- It carries two hand-lever air valves across the inside of a sheet-metal trough, under a cover.
- Datum: midway between the valves, on the face they hang from; x along the trough, z up.
- Valves at y ±76 mm: bodies 60 x 32 mm below the face. A neck of 30 x 24 mm rises 12 mm and holds the lever's pivot. M4 threads lie at x ±24.
- Trough walls: inside faces 376 mm apart. M6 screws come through them at x -101 and -49, z 6, and reach in 9 mm.
- Free height above the face: 18 mm, but 13 mm under a cover screw at x -26, y ±178.
- Load: a hand's push, about 50 N, 92 mm above the pivot.
- Dusty air, indoors; 60 a year.

With screws entering through the walls, the plate itself can be the nut. I make it 12 mm thick in 6061, so that an M6 thread in the edge keeps 3 mm of metal above and below. The same 12 mm matches the valves' necks, whose tops finish flush.

The laser cuts the outline, 150 x 376 mm, and two windows of 32 x 26 mm that clear each neck by 1 mm all round. The M4 holes and the four edge threads are then drilled in a jig. Cap heads on top reach z 16, inside the free height, and the plate itself passes 1 mm under the cover screws.

The valves overhang the rear wall screws by 49 mm. A push on the lever gives 50 N x 0.092 m = 4.6 N m. Over the 52 mm between screws that is 88 N, shared by both walls, so two screws a side are enough.

The model, in build123d:

```python
"""Valve plate. Its underside is on z 0, and the valves are at x 404: take 404 off each x here to count from the brief's datum."""

from build123d import *

Y = Vector(0, 1, 0)
Z = Vector(0, 0, 1)
PITCH = {3: 0.5, 4: 0.7, 5: 0.8, 6: 1, 8: 1.25, 10: 1.5, 12: 1.75, 16: 2, 20: 2.5}  # ISO coarse threads
CLEAR = {3: 3.4, 4: 4.5, 5: 5.5, 6: 6.6, 8: 9, 10: 11, 12: 13.5, 16: 17.5}
TAP_DRILL = {3: 2.5, 4: 3.3, 5: 4.2, 6: 5, 8: 6.8, 10: 8.5, 12: 10.2, 16: 14, 20: 17.5}
POINT = 0.3  # length of a drill's point, in diameters


def facing(point, normal):
    return Plane(origin=point, z_dir=normal)


def on_z(z, points):
    return [(a, b, z) for a, b in points]


def outline(*points):
    """A closed outline through corners (a, b) or (a, b, radius)."""
    with BuildSketch() as sketch:
        turning = sum(p[0] * q[1] - q[0] * p[1] for p, q in zip(points, points[1:] + points[:1]))
        Polygon(*[p[:2] for p in points[:: 1 if turning > 0 else -1]], align=None)
        for p in points:
            if len(p) == 3:
                fillet(sketch.vertices().sort_by_distance((p[0], p[1], 0))[0], p[2])
    return sketch.sketch


def span(a0, a1, b0, b1, radius=0):
    """A rectangle between two pairs of limits."""
    return outline(*[(a, b, radius) if radius else (a, b) for a, b in ((a0, b0), (a1, b0), (a1, b1), (a0, b1))])


def half_section(points):
    """The section of a round piece from corners (diameter, z) or (diameter, z, chamfer); a negative chamfer is a radius."""
    flat, out = [Vector(p[0] / 2, p[1]) for p in points], []
    for k, p in enumerate(points):
        if len(p) == 3 and p[2] > 0:
            out += [tuple(flat[k] + (flat[n % len(flat)] - flat[k]).normalized() * p[2])[:2] for n in (k - 1, k + 1)]
        else:
            out.append((p[0] / 2, p[1], -p[2]) if len(p) == 3 else (p[0] / 2, p[1]))
    return outline(*out)


def bored(points, way, profile):
    tool = Solid.revolve((Plane.XZ * half_section(profile)).face(), 360, Axis.Z)
    add([facing(p, way).location * tool for p in points], mode=Mode.SUBTRACT)


def drilled(points, way, d, depth):
    add([Solid.make_cylinder(d / 2, depth, facing(p, way)) for p in points], mode=Mode.SUBTRACT)


def tapped(points, way, d, depth):
    """Blind threads, with the tap drill three pitches deeper."""
    core, floor = TAP_DRILL[d], depth + 3 * PITCH[d]
    bored(points, way, [(0, 0), (d, 0), (d, depth), (core, depth), (core, floor), (0, floor + POINT * core)])


TRAY_W = 382
TRAY_T = 3
INSIDE = TRAY_W / 2 - TRAY_T
VALVE_PLATE_X, VALVE_PLATE_L, VALVE_PLATE_T, VALVE_PLATE_Z = 290, 150, 12, 236
VALVE_PLATE_SIDE = [(x, VALVE_PLATE_Z + VALVE_PLATE_T / 2) for x in (303, 355)]
VALVE_X = 404
VALVE_Y = 76
VALVE_HOLES = [(-24, 0), (24, 0)]


def valve_holes():
    return [(VALVE_X + a, s * VALVE_Y) for s in (-1, 1) for a, b in VALVE_HOLES]


with BuildPart() as plate:
    with BuildSketch():
        add(span(VALVE_PLATE_X, VALVE_PLATE_X + VALVE_PLATE_L, -INSIDE, INSIDE, 3))
        with Locations((VALVE_X, -VALVE_Y), (VALVE_X, VALVE_Y)):
            RectangleRounded(32, 26, 2, mode=Mode.SUBTRACT)
    extrude(amount=VALVE_PLATE_T)
    drilled(on_z(0, valve_holes()), Z, CLEAR[4], VALVE_PLATE_T)
    for s in (-1, 1):
        tapped([(x, s * INSIDE, VALVE_PLATE_T / 2) for x, z in VALVE_PLATE_SIDE], Y * -s, 6, 11)

result = plate.part
```
